Between an encoder's metal body and its circuit board, something has to keep dust off the code disc and hold the light source over it. z = 0 is the body's rear face, z to the rear, in mm from the axis.
- Body: M2 threads at (±19, 0); locating holes 2.1 across, 2.5 deep, at (0, 19.5), (17, -9.5).
- Turning disc: 30 across, from z = 0.5 to 1.5.
- Board: 44 across, underside at z = 8.5, held by the same two screws.
- Light source: can 5.6 across and 4.2 long, axis at (0, -12.6), lens forward. The front of its 6.4 mm flange lies at z = 6.5.
- Under the board a socket strip, 13.1 x 2.1, centred at (0, -17.8), reaches down to z = 4.2.
- Screws at (14, 14), (-14, -14), with 4.5 mm heads, are tightened past this part from behind.
- It works warm, and the light must not wander. 100,000 a year.

One moulding can be wall, spacer and lamp holder. PBT with 30% glass keeps its shape when warm, which the light source needs.

The ring is 44 mm outside and 8.5 high, with a 1.5 mm wall. Two bosses take the screws that clamp board and ring to the body together. Two tapered pegs locate it, and their uneven places allow only one way round.

A bridge 6 mm wide crosses the ring over the disc's tracks. It lies from z = 4.25 to 6.5, so its top meets the lamp's flange, and a 5.7 mm hole guides the can. The boss round that hole is 7.8 mm across, which just clears the socket strip.

At two places the wall turns inward round a bay for the key. The spring's screws can then be reached while the disc stays closed in.

The mould parts at half height, right under the bridge, and the walls draft both ways from there.

CAD program (build123d, mm):

```python
"""Encoder ring. Keeps dust off the disc, carries the board, and holds the light source in a bridge over the tracks."""

from math import radians, tan
from build123d import *

CLEAR = {2: 2.4, 2.5: 2.9, 3: 3.4}
SPRING_ARM_AT = 14
SPRING_SCREWS, BODY_SCREWS = [[(way * SPRING_ARM_AT, way * side * SPRING_ARM_AT) for way in (1, -1)] for side in (1, -1)]
BAY_R = 2.8
TRACK_R = 12.6
RING_D, RING_WALL, RING_H, RING_SCREW_R, RING_BOSS_D = 44, 1.5, 8.5, 19, 5
RING_PEG_D = 2
RING_PEG_L = 2
RING_PEGS = [(0, 19.5), (17, -9.5)]
LAMP_D = 5.6
BRIDGE_W, BRIDGE_T, LAMP_HOLE, LAMP_BOSS_D = 6, 2.25, LAMP_D + 0.1, 7.8
HANGING = (Align.CENTER, Align.CENTER, Align.MAX)


def slope(length, angle):
    return length * tan(radians(angle))


def level(z):
    return Plane.XY.offset(z)


def turned(points):
    """A solid of revolution about z through (radius, z) points; a third size rounds that corner."""
    with BuildPart() as part:
        with BuildSketch(Plane.XZ) as profile:
            Polygon(*[point[:2] for point in points], align=None)
            for radius, z, blend in [point for point in points if len(point) == 3]:
                fillet(profile.vertices().sort_by_distance((radius, z, 0))[0], blend)
        revolve(axis=Axis.Z)
    return part.part


def outward(points, r):
    """Round about each of these points, and from there straight away from the axis."""
    with BuildSketch() as slots:
        for x, y in points:
            SlotCenterPoint((1.5 * x, 1.5 * y), (x, y), 2 * r)
    return slots.sketch


RING_SCREWS = [(-RING_SCREW_R, 0), (RING_SCREW_R, 0)]

r, half, lean = RING_D / 2, RING_H / 2, slope(RING_H / 2, 1)
with BuildPart() as part:
    add(turned([(r - lean, 0), (r, half), (r - lean, RING_H), (r - RING_WALL + lean, RING_H), (r - RING_WALL, half), (r - RING_WALL + lean, 0)]))
    with BuildSketch(level(half)):
        with Locations(RING_SCREWS):
            Circle(RING_BOSS_D / 2)
    extrude(amount=half, both=True, taper=1)
    with BuildSketch(level(half)):
        add(outward(SPRING_SCREWS, BAY_R + RING_WALL - 0.2))
        Circle(r - RING_WALL / 2, mode=Mode.INTERSECT)
    extrude(amount=half, both=True, taper=1)
    with BuildSketch(level(half)):
        with Locations(RING_PEGS):
            Circle(RING_PEG_D / 2 + 0.6)
    extrude(amount=half, both=True, taper=1)
    with Locations(RING_PEGS):
        Cone(RING_PEG_D / 2 - 0.1, RING_PEG_D / 2, RING_PEG_L, align=HANGING)
    with BuildSketch(level(half)):
        with Locations((0, -TRACK_R)):
            Rectangle(RING_D, BRIDGE_W)
            Circle(LAMP_BOSS_D / 2)
        Circle(r - RING_WALL / 2, mode=Mode.INTERSECT)
    extrude(amount=BRIDGE_T)
    with BuildSketch(level(half)):
        add(outward(SPRING_SCREWS, BAY_R))
    extrude(amount=half, both=True, taper=-1, mode=Mode.SUBTRACT)
    with BuildSketch():
        with Locations(RING_SCREWS):
            Circle(CLEAR[2] / 2)
        with Locations((0, -TRACK_R)):
            Circle(LAMP_HOLE / 2)
    extrude(amount=RING_H, mode=Mode.SUBTRACT)

result = part.part
```
